- Job: the upper pivot of a circuit breaker's toggle. It joins two links to the lever between them, for good.
- Datum: the lever's middle plane. The lever is 2 mm thick, hardened, with a 3.35 mm hole, and must turn freely on the pivot.
- The links are 1.5 mm thick with 2.5 mm holes. Their inner faces must stay 1.1 mm from the datum, and both must turn as one with the pivot.
- The main springs sweep past on both sides, 3.4 mm from the datum.
- The links press on the pivot with up to 476 N together in normal switching, across its axis.
- It swings about 37° each time the breaker closes or opens, in grease.
- One per breaker, 100,000 a year.

Outside each link only 0.8 mm is free before the main spring, too little for a clip in a groove. Riveting both ends fits, and it locks the links to the pivot as required.

- **Shoulder.** It is 3.2 mm in diameter, 0.15 mm under the lever's hole, and 2.2 mm long. The links seat against its ends, so riveting cannot clamp the 2 mm lever: 0.2 mm of play always remains.
- **Tails.** They are 2.4 mm thick and swell to fill the links' holes. In shear they see 476 / (2 × 4.52) = 53 MPa.
- **Riveted heads.** 3.6 mm across and 0.6 mm high, they end 3.2 mm from the middle plane and clear the springs by 0.2 mm.
- **Bearing.** 476 / (3.2 × 2) = 74 MPa in the lever, greased.

C10C is soft enough for the shoulder to be upset cold in the middle of the wire and for both tails to be riveted later.

The part in build123d (millimetres):

```python
"""Link rivet."""

from build123d import *

SIDES = (-1, 1)
SHEET = 1.5
LINK_X = 1.85
RIVET_D = 3.2
RIVET_TAIL = 2.4


def span(half, middle=0):
    return middle - half, middle + half


def outline(*corners):
    """A face from corners (u, v) or (u, v, radius)."""
    with BuildSketch() as s:
        Polygon(*[c[:2] for c in corners])
        for c in corners:
            if len(c) > 2:
                fillet(s.vertices().sort_by_distance((*c[:2], 0))[0], c[2])
    return s.sketch


def revolved(*corners):
    with BuildPart() as p:
        with BuildSketch(Plane.XZ):
            add(outline(*corners))
        revolve()
    return p.part


r, inside, outside = RIVET_TAIL / 2, *span(SHEET / 2, LINK_X)
half = [(RIVET_D / 2, inside), (r, inside), (r, outside), (1.5 * r, outside), (1.5 * r, outside + 0.6, 0.3), (0, outside + 0.6)]

result = revolved(*[(c[0], s * c[1], *c[2:]) for s in SIDES for c in half[::s]])
```
